At each end of its swing a robot's arm runs against a post that stands in an 18 H8 bore, 27 mm deep, in the cast base. Measured from the bore's mouth and axis, the post backs a urethane pad, 18 mm wide and 11 mm thick at its top edge, that reaches from 2 to 15 mm up; the arm must meet the pad's top edge 14.5 mm from the axis, and an M6 set screw in the casting points at the axis 15 mm down, 136.5° round from the arm's side, to the left on one post and to the right on the other. The arm presses with 800 N about 10 mm up, a rare full-speed blow of 71 J crushes the pad against the post, and 2,000 posts are needed a year.

The steady load is small: 800 N at 10 mm is 8 N m. The rare blow decides, so the post is solid 42CrMo4, turned and then milled, with a nickel finish against rust.

It is 17.97 mm across and 42 mm long: 27 mm in the bore and 15 mm above, level with the pad's top. The pad's back must lie 14.5 − 11 = 3.5 mm from the axis, so the upper part is milled flat there. The D that remains has a section modulus of about 290 mm³; 8 N m gives 28 MPa, and at 650 MPa it would yield near 19 kN. The blow can reach that: if the pad gives 7.5 mm under a force that rises evenly, 71 J peaks at 2 × 71 / 0.0075 = 19 kN, and urethane stiffens as it is crushed. The post may then be left bent, so after such a blow it is renewed together with its pad. A 1.5 mm radius eases the root of the flat, below the pad's lower edge.

Two more flats, 8 mm from the axis and 16 mm high, lie 136.5° to either side. The set screw bears on one of them, which turns the post to its angle and keeps it in. With both flats, one part serves left and right.

CAD program (CadQuery, mm):

```python
"""Shoulder stop post. It leaves its bore at z = 0, and its flat faces +x."""

import cadquery as cq

LEAD_IN = 0.5  # chamfer on pilots and seats
PILOT_PLAY = 0.03  # comes off each spigot's diameter
STOP_ANGLE = 133.5
STOP_D, STOP_NOSE, STOP_H, STOP_ROOT_R = 18, 3.5, 15, 1.5  # a solid post; from its axis to the flat for the pad; height over the bore's mouth
STOP_SUNK = 27
STOP_FLAT = 8
STOP_FLAT_H = 16

STOP_FLATS = [s * (270 - STOP_ANGLE) for s in (-1, 1)]  # one faces the set screw on the left post, the other on the right

post = (
    cq.Workplane("XY", origin=(0, 0, -STOP_SUNK))
    .circle((STOP_D - PILOT_PLAY) / 2)
    .extrude(STOP_SUNK + STOP_H)
    .faces("|Z")
    .edges()
    .chamfer(LEAD_IN)
)

nose_cut = (
    cq.Workplane("XY")
    .box(STOP_D, 2 * STOP_D, 2 * STOP_H, centered=(False, True, False))
    .edges("|Y")
    .fillet(STOP_ROOT_R)
    .translate((STOP_NOSE, 0, 0))
)
post = post.cut(nose_cut)

flat_cut = (
    cq.Workplane("XY")
    .box(STOP_D, STOP_D, STOP_FLAT_H, centered=(False, True, False))
    .translate((STOP_FLAT, 0, -STOP_SUNK))
)
for a in STOP_FLATS:
    post = post.cut(flat_cut.rotate((0, 0, 0), (0, 0, 1), a))

result = post
```
